Please design the lever by which a servo moves a foam aileron.

Work from the hinge line, on the upper skin: x aft, z up. The servo's rod ends in a fork with a 2.0 mm gap and a 1.5 mm pin, and the pin must sit 20 mm straight below the hinge line. The lever is fixed to the aileron at x = 15, where the foam can be recessed to a flat at z = -9.2. A backing plate lies on the upper skin there, which falls 7 degrees towards the rear, its top at z = -0.8 in the middle, with a slot of 8.6 x 1.7 mm to glue into.

The aileron swings 20 degrees each way. Flight loads are about 3 N at the pin, but a jammed surface lets the servo push 33 N. It must work at -60 C. Each aircraft has two, so 600 a year.

Foam tears if a lever only sits on its surface, so this one clamps it. A foot of 14 x 9 x 1.2 mm bears on the lower side, and a tongue of 8 x 1.5 mm goes through the foam and the backing plate, 0.5 mm proud in the middle for the glue. Its end is level and the plate slopes, so it is flush at the front and 1 mm proud at the rear.

From the foot a blade reaches forward and down to an eye directly under the hinge line, so the surface moves equally both ways. The blade is 1.5 mm thick at the eye, to run free in the 2 mm fork, and thickens towards 3.2 mm at the foot against side loads.

The eye is 4.4 mm across with a 1.6 mm hole. At 33 N its net section of 2.8 x 1.5 mm sees 8 MPa.

I sinter it in PA12, lying flat so that the layers run along the blade. The hole is drilled afterwards, because a sintered hole this small would leave slack in the control.

CAD program (CadQuery, mm):

```python
"""Aileron horn."""

import math
import cadquery as cq

HORN_DROP, HORN_T, HORN_ROOT_T, HORN_FOOT = 20, 1.5, 3.2, (14, 9, 1.2)
HORN_TONGUE, HORN_PLATE_T = 8, 1  # the tongue goes through the foam into a plate on the upper skin
AILERON_LINK = {"servo_z": -7, "foot": (15, -9.2), "slope": 7}  # from the hinge line: servo shaft, middle of the horn's foot, fall of the skin
HORN_HOLE = 1.6


def tan(degrees):
    return math.tan(math.radians(degrees))


def horn(foot, slope, **_):
    """Built about the hinge line. Its blade thickens from the eye to the foot."""
    x, z = foot
    eye = cq.Workplane("XZ", origin=(0, 0, -HORN_DROP)).circle(2.2).extrude(HORN_ROOT_T, both=True)
    hole = cq.Workplane("XZ", origin=(0, 0, -HORN_DROP)).circle(HORN_HOLE / 2).extrude(HORN_ROOT_T, both=True)
    blade = (
        cq.Workplane("XZ")
        .polyline([
            (x - HORN_FOOT[0] / 2 + 1, z - HORN_FOOT[2]),
            (-1.2, 1.6 - HORN_DROP),
            (1.2, -1.8 - HORN_DROP),
            (x + HORN_FOOT[0] / 2 - 1, z - HORN_FOOT[2]),
        ])
        .close()
        .extrude(HORN_ROOT_T, both=True)
    )
    section = (
        cq.Workplane("YZ")
        .polyline([
            (HORN_T / 2, -HORN_DROP - 3),
            (HORN_T / 2, 2.6 - HORN_DROP),
            (HORN_ROOT_T / 2, z),
            (-HORN_ROOT_T / 2, z),
            (-HORN_T / 2, 2.6 - HORN_DROP),
            (-HORN_T / 2, -HORN_DROP - 3),
        ])
        .close()
        .extrude(30, both=True)
    )
    plate = (
        cq.Workplane("XY", origin=(x, 0, z - HORN_FOOT[2]))
        .box(*HORN_FOOT, centered=(True, True, False))
        .edges("|Z")
        .fillet(1.5)
    )
    tongue = (
        cq.Workplane("XY", origin=(x, 0, z))
        .rect(HORN_TONGUE, HORN_T)
        .extrude(HORN_PLATE_T + 0.5 - x * tan(slope) - z)
    )
    return blade.union(eye).cut(hole).intersect(section).union(plate).union(tongue)


result = horn(**AILERON_LINK)
```
